Guests tap a lit glass switch beside a robot's tray when they have taken their food. We need its housing. It hangs upright on a flat steel bracket, 82 mm wide, with two screw holes for M4, 28 mm either side of the centre.

The glass is 82 x 82 x 2 mm, with corners of 3 mm radius, and must lie flush in the front. Its circuit, 60 x 60 mm, reaches 7 mm behind the front of the glass. A connector on the bracket enters from behind, 6 mm above the centre. It is 13 mm in diameter and 10 mm long. A sensor of 7.9 x 12 mm must look straight down out of the underside.

Expect pushes of 50 N and daily wet wiping. The housing may be at most 95 mm square and 25 mm deep. Guests see it close up, beside the tray's polished steel rim, and it has to suit that. Two per robot, 600 a year.

Beside a polished steel rim the housing should be metal too, and a metal part with a close pocket for glass, at 600 a year, is a milling job. Aluminium 6061 cuts quickly, doesn't rust and holds M4 threads, so the bracket's screws need no nuts.

The body is 86 mm square and 20 mm deep. The glass sits in an 82.3 mm recess, 2 mm deep. Inside that, a 76 mm pocket leaves a ledge about 3 mm wide, which carries a guest's push all round the glass.

The floor is 6 mm thick for the two threads. A 14 mm hole lets the connector in, and its end stays 3 mm short of the circuit.

The sensor's 8 mm hole goes through the 5 mm bottom wall, 11 mm from the back. The sensor ends 31 mm below the centre, just clear of the circuit's edge at 30 mm. Pocket corners of 6 mm radius allow a sturdy cutter.

CAD program (FreeCAD, mm):

```python
"""Side box. z = 0 is the face on the bracket; y is up."""

import FreeCAD as App
import Part
from FreeCAD import Vector

SENSOR_D = 8
BOX = 86
BOX_T = 20
BOX_WALL = 4
BOX_FLOOR = 6
BOX_SCREWS = 56
BOX_GLASS = 82
BOX_GLASS_T = 2
BOX_LEAD_Z = 6
FLOOR_SENSOR_Z = 11
SOCKET_ROOM = 14
FLOOR_SENSOR = Vector(0, -BOX / 2, FLOOR_SENSOR_Z)


def rounded_box(size, corner, height, z):
    box = Part.makeBox(size, size, height, Vector(-size / 2, -size / 2, z))
    upright = [e for e in box.Edges if abs(e.Vertexes[0].Z - e.Vertexes[-1].Z) > height / 2]
    return box.makeFillet(corner, upright)


part = rounded_box(BOX, 4, BOX_T, 0)
for size, corner, depth in ((BOX_GLASS + 0.3, 3, BOX_GLASS_T), (BOX - 2 * BOX_WALL - 2, 6, BOX_T - BOX_FLOOR)):
    part = part.cut(rounded_box(size, corner, depth, BOX_T - depth))
for x in (-BOX_SCREWS / 2, BOX_SCREWS / 2):
    part = part.cut(Part.makeCylinder(4 / 2, BOX_T + 2, Vector(x, 0, -1)))
part = part.cut(Part.makeCylinder(SOCKET_ROOM / 2, BOX_T + 2, Vector(0, BOX_LEAD_Z, -1)))
part = part.cut(Part.makeCylinder(SENSOR_D / 2, 2 * BOX_WALL, FLOOR_SENSOR, Vector(0, 1, 0)))

result = part
Part.show(result)
```
